In a robot hand's fingers, pull cords change direction at every joint. Most of these turns need a small guide that rolls, so that the cord doesn't saw into the nylon links.

- Cord: braided polyethylene, 0.8 mm, bent to a radius of 2.4 mm or more at its middle.
- Pin: steel, 1.5 mm, glued across a groove 2.4 mm wide in the link.
- Room: the groove's floor lies 3.1 mm from the pin's axis at the tightest place.
- Load: the cord turns by up to about 60° under at most 120 N, so the guide presses on its pin with up to 120 N.
- Motion: part turns, slow, greased once at assembly.
- Twenty in a hand and 40 hands a year: 800.

The cord's radius fixes the running diameter: 2.4 mm less half the cord is 2 mm, so the groove's bottom is 4 mm across. Its section has a 1 mm radius, wider than the cord, which therefore lies freely.

The rims are 4.6 mm across. They keep the cord in its groove and clear the floor by 0.8 mm at the tightest place. A width of 2 mm leaves 0.2 mm on each side in the link.

The bore is 1.55 mm, for 0.05 mm of play. At full load the pressure on the pin is 120 / (1.5 × 2) = 40 MPa. Greased phosphor bronze takes that at slow part turns, where a nylon roller would creep.

At 800 a year it should need little handling. It is turned, grooved and parted off in one chucking, then tumbled in bulk so that no edge cuts the cord.

The part in FreeCAD (millimetres):

```python
"""Roller."""

import FreeCAD as App
import Part
from FreeCAD import Vector

ROLLER_D, ROLLER_RIM, ROLLER_W, ROLLER_BORE, ROLLER_GROOVE = 4, 4.6, 2, 1.55, 2  # greased bronze, turns on a steel pin and bends the cord's middle to a radius of three cord diameters


def ring(inside, outside, low, high):
    base = Vector(0, 0, low)
    body = Part.makeCylinder(outside / 2, high - low, base)
    return body.cut(Part.makeCylinder(inside / 2, high - low, base))


roller = ring(ROLLER_BORE, ROLLER_RIM, -ROLLER_W / 2, ROLLER_W / 2)
roller = roller.cut(Part.makeTorus((ROLLER_D + ROLLER_GROOVE) / 2, ROLLER_GROOVE / 2))

result = roller
Part.show(result)
```
